A pallet dispenser's lift cylinder pushes up on a thick horizontal lug, which sticks out from the fork's back beam. The lug needs bracing from below, one brace to each side of the cylinder.

- Lug: 30 mm plate. Its underside is the upper limit, and the rod's axis is 84 mm out from the beam. At the beam it is 240 mm wide, at the rod's axis 240 mm also.
- Beam: vertical face, flat for 108 mm below the lug's underside, then rounded.
- The cylinder's body passes between the braces when the fork is down. With its air fitting it reaches 90 mm to the side of the rod's axis.
- Load: 7.4 kN upward at the rod, shared by the two braces, about 80,000 lifts a year.
- Joined for good to lug and beam; painted.
- 60 a year.

A triangle in the plane of the load does this with the least steel. It is laser cut from 10 mm S235 and welded to lug and beam.

Along the lug it reaches 84, right to the rod's axis, so the lug is held where it is pushed. Down the beam it runs 105, which uses the flat face and stops 3 short of the rounding, where a fillet weld would sit badly.

Each brace takes 3.7 kN at 84, or 311 N m at the beam. The modulus there is 10 x 105² / 6 = 18,375 mm³, so the stress is 17 MPa even if the lug gave no help. That is low enough for welds loaded 80,000 times a year.

Both tips are cut off 15 wide. A sharp point would melt away under the weld. At 10 thick, the brace fits between the fitting's 90 and the lug's edge at 120.

The part in CadQuery (millimetres):

```python
"""Lug gusset, drawn lying flat: x runs out from the beam's face, y = 0 is the lug's underside, and -y is down."""

import cadquery as cq

RHS_100_150 = (100, 150, 3)
PALLET_X, PALLET_SIDE = -840, 1200  # the 1200 x 1200 x 150 three-runner pallet
MAGAZINE_CYLINDER_X = -40
FORK_CHEEK = 10
CORNER_X, CORNER_THICK = PALLET_X + PALLET_SIDE / 2 + 12, 4  # the guides that the pallet stack is set against
FORK_BACK = CORNER_X + CORNER_THICK + RHS_100_150[0]

reach = MAGAZINE_CYLINDER_X - FORK_BACK

result = (
    cq.Workplane("XY")
    .polyline([(0, 0), (0, -105), (15, -105), (reach, -15), (reach, 0)])
    .close()
    .extrude(FORK_CHEEK)
)
```
